Floor of an outdoor machine housing, over track ballast. Datum: x from mid-length, y from the front, h from the underside (mm).

- Fits between end plates at x ±769 and follows their edge: (0,58) (87,0) (365,0) (405,64) (558.8,85).
- Sills stand on it at y 127 and 285. M6 screws at y 112 and 300 pass through it: x ±140, ±420 for the floor, ±669, ±731 for the feet, which load the sills.
- Rear wall: inner face y 558.8, M4 screws at h 120, x ±145, ±435, ±725.
- A cloth band at y 10.5 has its lower edge at h 70 and needs backing; an arm passes over at h 88.
- Corner brackets, 3 thick, and band cassettes from x ±730 fill the front corners.
- Cable chain: M3 at x 24 and 36, y 345. Earth stud: (−570,338).
- 12 mm fuse holder and 20 mm switch on the rear slope, x −740 and −712.
- Water must drain. Below 3.2 kg. 40 yearly.

The feet load the sills, so the floor only has to keep weather out and carry small parts. I use 1 mm 5052: 676 × 1537 × 1 mm³ × 2.68 g/cm³ gives 2.8 kg, where 1.2 mm would give 3.3 and miss the limit.

Five bends follow the end plates' edge. At the front the sheet turns up to a lip at y 12, h 84. It backs the lowest 14 mm of the band and leaves 4 mm under the arm. At the rear it stands up to h 128 inside the wall, with pressed-in M4 nuts for the seam.

It is laser cut, then bent from its edges inward. The front corners are notched for brackets and cassettes. The sills divide the floor into three lanes, so each lane has two 5 mm drains. Its length leaves 0.5 mm to each end plate.

The part in FreeCAD (millimetres):

```python
"""Tray."""

import math

import FreeCAD as App
import Part
from FreeCAD import Vector

BACK = Vector(0, 1, 0)
UP = Vector(0, 0, 1)
SIDES = (-1, 1)
CLEARANCE = {3: 3.4, 4: 4.5, 5: 5.5, 6: 6.6, 8: 9}  # ISO 273 medium
CLINCH = {4: (5.4, 7.9, 2), 5: (6.4, 8.7, 2), 6: (8.7, 11, 4)}  # self-clinching nut: shank, body, height


def grid(xs, ys, zs):
    return [Vector(x, y, z) for x in xs for y in ys for z in zs]


def pair(middle, apart):
    return (middle - apart / 2, middle + apart / 2)


def row(middle, pitch, count):
    return [middle + pitch * (k - (count - 1) / 2) for k in range(count)]


def polar(radius, angle):
    return radius * math.cos(math.radians(angle)), radius * math.sin(math.radians(angle))


FOOT_X = pair(0, 1400)
LENGTH = 1550
WIDTH = 560
CHIN, KEEL_FRONT, KEEL_REAR, HAUNCH, TAIL = (0, 58), (87, 0), (365, 0), (405, 64), (WIDTH, 85)
END_T = 6
INSIDE = LENGTH / 2 - END_T
SKIN_T = 1.2
TRAY_T = 1
SKIN_R = 2
BRACKET_T = 3
LIP_Y, LIP_TOP, LIP_END = 12, 84, 60
TRAY_TOP, SEAM_H, SEAM_X = 128, 120, row(0, 290, 6)  # rear seam
CASSETTE = (36, 36, 90)
CASSETTE_X = INSIDE - BRACKET_T - CASSETTE[0]
TRAY_EARTH = (-570, 338)
HAUNCH_ANGLE = math.degrees(math.atan2(HAUNCH[1], HAUNCH[0] - KEEL_REAR[0]))
HAUNCH_OUT = Vector(0, *polar(1, HAUNCH_ANGLE - 90))
FUSE_AT, SWITCH_AT = [Vector(x, (KEEL_REAR[0] + HAUNCH[0]) / 2, HAUNCH[1] / 2) for x in (-740, -712)]
FUSE_HOLE, SWITCH_HOLE = 12.2, 20.2
DRAINS, DRAIN_D = (pair(0, 1120), (96, 206, 356)), 5
SILL_Y = (127, 285)
SILL_NUT = 15
FOOT_BOLT_PITCH = 62
FOOT_BOLT_Y = (SILL_Y[0] - SILL_NUT, SILL_Y[1] + SILL_NUT)
FOOT_BOLT_X = [x for foot in FOOT_X for x in pair(foot, FOOT_BOLT_PITCH)]
TRAY_SCREW_X = row(0, 280, 4)
CHAIN_Y = 345
CHAIN_SCREWS = pair(0, 12)
CHAIN_X = 30
# spots, way, diameter
TRAY_HOLES = {"sills": (grid(TRAY_SCREW_X, FOOT_BOLT_Y, [0]), UP, 7),
              "feet": (grid(FOOT_BOLT_X, FOOT_BOLT_Y, [0]), UP, 7),
              "seam": (grid(SEAM_X, [WIDTH - SKIN_T - TRAY_T], [SEAM_H]), BACK, CLINCH[4][0]),
              "chain": (grid([CHAIN_X + x for x in CHAIN_SCREWS], [CHAIN_Y], [0]), UP, CLEARANCE[3]),
              "earth": ([Vector(*TRAY_EARTH, 0)], UP, 5),
              "drains": (grid(*DRAINS, [0]), UP, DRAIN_D),
              "fuse": ([FUSE_AT], HAUNCH_OUT * -1, FUSE_HOLE),
              "switch": ([SWITCH_AT], HAUNCH_OUT * -1, SWITCH_HOLE)}


def drill(part, patterns, thick):
    """Cuts hole patterns into a sheet part."""
    return part.cut([Part.makeCylinder(d / 2, 3 * thick, spot - way * thick, way)
                     for spots, way, d in patterns.values() for spot in spots])


def outline(corners):
    """A polygon in the YZ plane whose corners are (y, z, radius), the last one sharp."""
    points = [Vector(0, c[0], c[1]) for c in corners]
    edges = []
    here = points[-1]
    for k, p in enumerate(points):
        r = corners[k][2]
        if r:
            back = (points[k - 1] - p).normalize()
            ahead = (points[(k + 1) % len(points)] - p).normalize()
            half = back.getAngle(ahead) / 2
            reach = r / math.tan(half)
            start, end = p + back * reach, p + ahead * reach
            middle = p + (back + ahead).normalize() * (r / math.sin(half) - r)
            edges.append(Part.LineSegment(here, start).toShape())
            edges.append(Part.Arc(start, middle, end).toShape())
            here = end
        else:
            edges.append(Part.LineSegment(here, p).toShape())
            here = p
    return Part.Face(Part.Wire(edges))


def beside(line, distance):
    """The line that runs at that distance to the left of the given one."""
    normals = [Vector(a[1] - b[1], b[0] - a[0], 0).normalize() for a, b in zip(line, line[1:])]
    mitres = [(m + n) * (1 / (1 + m.dot(n))) for m, n in zip([normals[0], *normals], [*normals, normals[-1]])]
    return [(x + distance * m.x, y + distance * m.y) for (x, y), m in zip(line, mitres)]


def folded(line, thick, radius):
    """The section of a bent sheet that lies to the left of the line."""
    left = [(b[0] - a[0]) * (c[1] - b[1]) > (b[1] - a[1]) * (c[0] - b[0]) for a, b, c in zip(line, line[1:], line[2:])]
    near = [0, *(radius + thick * turn for turn in left), 0]
    far = [0, *(radius + thick * (not turn) for turn in left), 0]
    return outline([(*p, r) for p, r in zip(line, near)] + [(*p, r) for p, r in zip(beside(line, thick), far)][::-1])


knee = (LIP_Y, CHIN[1] * (1 - LIP_Y / KEEL_FRONT[0]))
line = [(LIP_Y, LIP_TOP), knee, KEEL_FRONT, KEEL_REAR, HAUNCH, (WIDTH - SKIN_T, TAIL[1]), (WIDTH - SKIN_T, TRAY_TOP)]
section = folded(line, TRAY_T, SKIN_R)
section.translate(Vector(0.5 - INSIDE, 0, 0))
tray = section.extrude(Vector(2 * (INSIDE - 0.5), 0, 0))

slope = Vector(0, KEEL_FRONT[0] - knee[0], -knee[1])
rooms = []
for side in SIDES:
    # room for the corner brackets
    width = 2 * (BRACKET_T + 1)
    room = Part.makeBox(width, 80, 50, Vector(-width / 2, -40, -25))
    room.Placement = App.Placement(Vector(side * INSIDE, *knee), App.Rotation(UP, slope)) * room.Placement
    rooms.append(room)
    # room for the bands' cassettes
    width = 2 * (INSIDE - CASSETTE_X + 1)
    rooms.append(Part.makeBox(width, 4 * TRAY_T, LIP_TOP,
                              Vector(side * INSIDE - width / 2, LIP_Y - 2 * TRAY_T, LIP_END)))
tray = tray.cut(rooms)
tray = drill(tray, TRAY_HOLES, TRAY_T)

result = tray
Part.show(result)
```
